This housing closes the front of a robot's wrist round the last reducer and holds the lip seal of the turning tool flange. Counting forward from the wrist's 76 mm square front face, which has M3 threads at ±30.5 mm both ways, the reducer is 70 mm across up to 10 mm, with 3 mm high screw heads on top; its 54 mm output reaches 19 mm; and the 55 mm flange runs from there to 39 mm at up to 720°/s, sealed by a 55 × 63 × 5 mm ring. A 4 mm zeroing pin enters from the right at 24 mm, and a rubber plug shuts its hole when the pin is out; on the left at 24 mm stands an M4 cable post pulled with about 50 N, and two M3 cable clips sit on top at 5 mm, 25 mm apart. Dust must stay out, and 1,200 are needed a year.

The reducer's own bearing carries the tool, so the nose only has to keep the seal true and hold a cable. That suits a thin pressure die casting in A380, machined where it fits its neighbours and painted.

It starts as a 76 mm square to match the wrist and turns into a 68 mm round neck that ends at 35 mm, 4 mm short of the flange's shoulder. The 70 mm bore fits over the reducer and so centres the seal. It is 14 mm deep, which clears the screw heads by 1 mm. Round the flange the bore is 58 mm, a gap of 1.5 mm. The 63 mm seal seat leaves about 2.5 mm of wall.

Four M3 screws sit in wells in the corners, on 13 mm of metal. Two small cored pockets beside each screw thin these corners, the thickest places in the casting.

The threads for the clips and the post go right through the wall. A clip's screw may therefore enter by 4.5 mm at most, or it presses on the reducer, and the post's stud by 5 mm, which leaves 1.3 mm to the turning flange.

The model, in CadQuery:

```python
"""Wrist nose."""

from math import cos, radians, sin, tan
import cadquery as cq


def bolt_circle(diameter, count, start=0):
    angles = [radians(start + k * 360 / count) for k in range(count)]
    return [(diameter / 2 * cos(a), diameter / 2 * sin(a)) for a in angles]


def mirrored(*points):
    """Each point, and its twin on the other side of the first coordinate's zero."""
    return [(side * a, b) for a, b in points for side in (1, -1)]


RIM_STOCK = 1.3
DRAFT = 1
LEAD_IN = 0.5
CLEARANCE = {3: 3.4, 4: 4.5, 5: 5.5, 6: 6.6, 8: 9}
HEAD = {3: 5.5, 4: 7, 5: 8.5, 6: 10, 8: 13}  # ISO 4762

GEAR_OUTSIDE, GEAR_RING = 70, 10
ZERO_DEPTH = 6
FLANGE_ZERO_PIN = 4
FLANGE_ZERO_LEVEL = 64
WRIST_HALF = 38
WRIST_FRONT = 40
NOSE_SQUARE, NOSE_NECK, NOSE_END, NOSE_SCREWS, NOSE_LUG = 57, 68, 75, mirrored((30.5, 30.5), (30.5, -30.5)), 13
NOSE_TOP_SCREWS = mirrored((12.5, 45))
NOSE_POCKETS = bolt_circle(80, 4, 35) + bolt_circle(80, 4, 55)
FLANGE, FLANGE_SEAL = 55, (63, 5)
POST_STUD = 5
POST_SEAT = 9
WRIST_POST = (33.8, 0, 64)


def turned(*corners):
    """A half section (radius, z) revolved about z."""
    return cq.Workplane("XZ").polyline(corners).close().revolve(360, (0, 0, 0), (0, 1, 0))


def wells(points, thread, lug, height, rim=0):
    """The cored screw wells of a cover, each with its hole; lug and height count from the rim."""
    hole, head, slope = CLEARANCE[thread] / 2, HEAD[thread] / 2 + 0.55, tan(radians(DRAFT))
    well = turned(
        (0, -2),
        (hole, -2),
        (hole + (lug + 2) * slope, lug),
        (head, lug),
        (head + 2 * (height - lug) * slope, height),
        (0, height),
    ).val()
    return [well.moved(cq.Location((x, y, rim))) for x, y in points]


def wrist_nose_skin():
    """Square over the reducer, round about the flange; x points left, y up and z forward, and the wrist's front face is at z = 40."""
    square = cq.Sketch().rect(2 * WRIST_HALF, 2 * WRIST_HALF).vertices().fillet(9)
    skin = (
        cq.Workplane("XY", origin=(0, 0, WRIST_FRONT - RIM_STOCK))
        .placeSketch(square)
        .extrude(NOSE_SQUARE + 1 - WRIST_FRONT + RIM_STOCK, taper=1.5)
        .faces(">Z")
        .edges()
        .fillet(2)
    )
    neck = (
        cq.Workplane("XY", origin=(0, 0, NOSE_SQUARE))
        .circle((NOSE_NECK + 1) / 2)
        .extrude(NOSE_END + RIM_STOCK - NOSE_SQUARE, taper=1.5)
    )
    skin = skin.union(neck)
    for well in wells(NOSE_SCREWS, 3, NOSE_LUG, NOSE_LUG + 7, WRIST_FRONT):
        skin = skin.cut(cq.Workplane(obj=well))
    return skin


def wrist_nose_room():
    """The reducer's seat, the flange's recess and the seal's seat, each seat with a lead-in."""
    reducer, flange, seal = GEAR_OUTSIDE / 2, (FLANGE + 3) / 2, FLANGE_SEAL[0] / 2
    shoulder, seal_floor = WRIST_FRONT + GEAR_RING + 4, NOSE_END - FLANGE_SEAL[1]
    return turned(
        (0, WRIST_FRONT),
        (reducer + LEAD_IN, WRIST_FRONT),
        (reducer, WRIST_FRONT + LEAD_IN),
        (reducer, shoulder),
        (flange, shoulder),
        (flange, seal_floor),
        (seal, seal_floor),
        (seal, NOSE_END - LEAD_IN),
        (seal + LEAD_IN, NOSE_END),
        (0, NOSE_END),
    )


def make_wrist_nose():
    # rim and front
    faced = cq.Workplane("XY", origin=(0, 0, WRIST_FRONT)).box(
        80, 80, NOSE_END - WRIST_FRONT, centered=(True, True, False)
    )
    nose = wrist_nose_skin().intersect(faced).cut(wrist_nose_room())

    pockets = (
        cq.Workplane("XY", origin=(0, 0, WRIST_FRONT - 3))
        .pushPoints(NOSE_POCKETS)
        .circle(4.8 / 2)
        .extrude(NOSE_SQUARE - WRIST_FRONT, taper=2)
    )
    # J6 zero
    zero = (
        cq.Workplane("YZ", origin=(-NOSE_NECK / 2 - 1, 0, FLANGE_ZERO_LEVEL))
        .circle(FLANGE_ZERO_PIN / 2)
        .extrude(ZERO_DEPTH + 1)
    )
    # cable clips
    clips = (
        cq.Workplane("XZ", origin=(0, WRIST_HALF, 0))
        .pushPoints(NOSE_TOP_SCREWS)
        .circle(3 / 2)
        .extrude(9)
    )
    # tie post
    post_seat = cq.Workplane("YZ", origin=WRIST_POST).circle(POST_SEAT / 2).extrude(3)
    post_thread = cq.Workplane("YZ", origin=WRIST_POST).circle(4 / 2).extrude(-(POST_STUD + 1.5))

    return nose.cut(pockets).cut(zero).cut(clips).cut(post_seat).cut(post_thread)


result = make_wrist_nose()
```
